Two cable receptacles stand on top of a servo motor, and this part carries them over two openings in its housing.

Datum: a point on the housing's flat midway between the receptacles; x across, z toward the motor's rear, y up; mm.

- Housing flat: 97.5 wide, z −41.2 to 22. The body's top is at y 9 and should run on level.
- Rear bell: fitted after the plate, against the housing's end at z 22; its disc reaches up to y 7.5.
- Shims and gasket below: 1 high when tightened.
- Power receptacle at x 26.5: flange 41.3 square, M3 holes 31.75 apart, a tail of diameter 31 reaching down.
- Feedback receptacle at x −26.5: flange 34.9, holes 27 apart, tail 25.
- The housing has M3 threads under the two outer holes of each receptacle, and none under the inner ones.
- Plugs are pushed, screwed and pulled by hand.
- Coolant spray, IP65.
- 1,500 a year.

The top must be level with the body, 9 mm above the flat, and 1 mm goes to the shims. That makes the plate 8 mm thick, which is stiff enough to press evenly on a gasket and deep enough for good M3 threads. I mill it from 6061-T6 flat bar; a plain plate with round openings needs no mould.

It measures 97.5 × 62.7 mm and fills the flat, with 0.2 mm left at the front step and 0.3 mm at the rear, where the bell seats. With nothing left there, a plate that is slightly long, or sits back by the 0.2 mm of play in its screw holes, would keep the bell off the housing. The 0.3 mm covers that play and leaves 0.1 mm for the tolerances of milling.

The outer screws of each receptacle pass through 3.4 mm holes into the housing, so four screws hold both the receptacles and the plate. The housing has no threads under the inner ones, so they end in threads in the plate itself.

The openings are 32 and 26 mm, 1 mm wider than the receptacles' tails. This lets a receptacle settle on its screws and leaves a broad flat ring for its gasket.

The part in CadQuery (millimetres):

```python
"""Connector plate. The origin is on its underside, 1 mm above the datum; z is up, y toward the motor's rear, and x opposite to the datum's."""

import math
import cadquery as cq

EDGE = 0.5
CLEAR = {3: 3.4, 4: 4.5, 6: 6.6, 8: 9}
HOUSING_AT, HOUSING_L = 46, 230
SIDE = 97.5
FIN_R = 0.6
REAR_AT = HOUSING_AT + HOUSING_L
PLATE_AT = 213
SOCKETS_AT = 254
SOCKET_X = 26.5
SOCKET_M = 3
PLATE_T = 8
POWER = dict(x=SOCKET_X, holes=31.75, tail=31)
FEEDBACK = dict(x=-SOCKET_X, holes=27, tail=25)
SOCKETS = (POWER, FEEDBACK)
REAR_GAP = 0.3  # keeps the plate clear of the rear bell, which seats on the housing's end
PLATE_L = REAR_AT - REAR_GAP - PLATE_AT


OUTER_SCREWS = [(s["x"] + math.copysign(s["holes"] / 2, s["x"]), SOCKETS_AT + k * s["holes"] / 2) for s in SOCKETS for k in (-1, 1)]
INNER_SCREWS = [(s["x"] - math.copysign(s["holes"] / 2, s["x"]), SOCKETS_AT + k * s["holes"] / 2) for s in SOCKETS for k in (-1, 1)]


def on_plate(places):
    """Places (the datum's x, distance behind the motor's mounting face) in the connector plate's own frame, whose origin lies between the receptacles."""
    return [(-x, z - SOCKETS_AT) for x, z in places]


def plate_outline(hole_d):
    """Outline and openings that the connector plate and its gasket share."""
    plan = (
        cq.Sketch()
        .push([(0, PLATE_AT + PLATE_L / 2 - SOCKETS_AT)])
        .rect(SIDE, PLATE_L)
        .reset()
        .vertices()
        .fillet(FIN_R)
        .reset()
    )
    for socket in SOCKETS:
        plan = plan.push([(-socket["x"], 0)]).circle(socket["tail"] / 2 + EDGE, mode="s").reset()
    return plan.push(on_plate(OUTER_SCREWS)).circle(hole_d / 2, mode="s").reset()


plate = (
    cq.Workplane("XY")
    .placeSketch(plate_outline(CLEAR[SOCKET_M]))
    .extrude(PLATE_T)
    .faces(">Z")
    .workplane(origin=(0, 0, 0))
    .pushPoints(on_plate(INNER_SCREWS))
    .hole(SOCKET_M)
)

result = plate
```
